- Keeps water and dust out where an encoder lead leaves its housing.
- Lead: round jacket, 5.4 mm, through the middle. This axis is the datum.
- Housing wall on one side: flat, with a 5.6 mm hole for the lead and two 2.4 mm holes 6.3 mm to either side of it.
- M2 screws run through those two holes and through this part, into blind tapped holes in the clamping plate. The screw holes can leak too.
- Clamping plate on the other side: 17.6 x 8 mm. Four stops hold it 2.0 mm from the wall. Each is 1 x 2 mm, centred 2.9 mm across and 5.7 mm along the line of the screws.
- A separate ferrule takes the pull on the lead. Its flange, 7.6 mm across, lies flush in the clamping plate's face and backs the middle of this part.
- Oil mist and about 100 °C.
- Quantity: 20,000 a year.

Three leak paths lie in one line: the lead and a screw on each side. One piece of nitrile closes them all.

It is 2.5 mm thick and the stops leave 2.0 mm, so it is squeezed by 20% whatever the screws' torque. The middle is 7.4 mm across, wider than the wall's 5.6 mm hole, with a 5.0 mm bore that grips the 5.4 mm jacket. An ear of 4.4 mm surrounds each screw. Its hole is 1.7 mm, 0.3 mm under the thread, and so grips the thread's crests. The root is only 1.5 mm across, so water may still creep along the groove, but that ends in the plate's blind hole. The seal is made by the ear's two faces, squeezed against wall and plate all round the screw.

The ears are kept this narrow to pass between the stops with 0.2 mm to spare on each side. Radii of 2 mm join them to the middle. The outline has 1° of draft, and the mould parts at one end face.

The part in OpenSCAD (millimetres):

```openscad
// Signal grommet. Tight on the lead, with an ear that seals round each of the gland's screws.

$fn = 96;

M2 = 2;
MOULD_DRAFT = 1;
SQUEEZE = 0.3;
LEAD_GRIP = 0.4;
SIGNAL_D = 5.4;
GLAND_SCREW_Y = 6.3;
BUSH_D = 7.4;
BUSH_L = 2.5;
BUSH_EAR_D = 4.4;

FILLET_R = 2;
eps = 0.01;

GLAND_SCREWS = [for (side = [-1, 1]) [0, side * GLAND_SCREW_Y]];

// Centre of the fillet that touches both the bush and the side of an ear.
fillet_x = BUSH_EAR_D / 2 + FILLET_R;
fillet_y = sqrt(pow(BUSH_D / 2 + FILLET_R, 2) - pow(fillet_x, 2));


// A round post of the bush's height, with its wall leaning in by the draft.
module drafted_post(d) {
    cylinder(h = BUSH_L, r1 = d / 2, r2 = d / 2 - BUSH_L * tan(MOULD_DRAFT));
}

// The hollow of a fillet, which widens upwards as the walls lean in.
module fillet_cutter() {
    translate([0, 0, -eps])
        cylinder(h = BUSH_L + 2 * eps,
                 r1 = FILLET_R - eps * tan(MOULD_DRAFT),
                 r2 = FILLET_R + (BUSH_L + eps) * tan(MOULD_DRAFT));
}

// Fills the two corners between the bush and the ear on +y.
module ear_fillets() {
    difference() {
        linear_extrude(BUSH_L)
            polygon([[0, 0], [fillet_x, fillet_y], [-fillet_x, fillet_y]]);
        for (side = [-1, 1])
            translate([side * fillet_x, fillet_y, 0])
                fillet_cutter();
    }
}

module hole(d) {
    translate([0, 0, -eps])
        cylinder(h = BUSH_L + 2 * eps, d = d);
}

module grommet() {
    difference() {
        union() {
            drafted_post(BUSH_D);
            hull()
                for (p = GLAND_SCREWS)
                    translate(p) drafted_post(BUSH_EAR_D);
            for (a = [0, 180])
                rotate(a) ear_fillets();
        }
        hole(SIGNAL_D - LEAD_GRIP);
        for (p = GLAND_SCREWS)
            translate(p) hole(M2 - SQUEEZE);
    }
}

grommet();
```
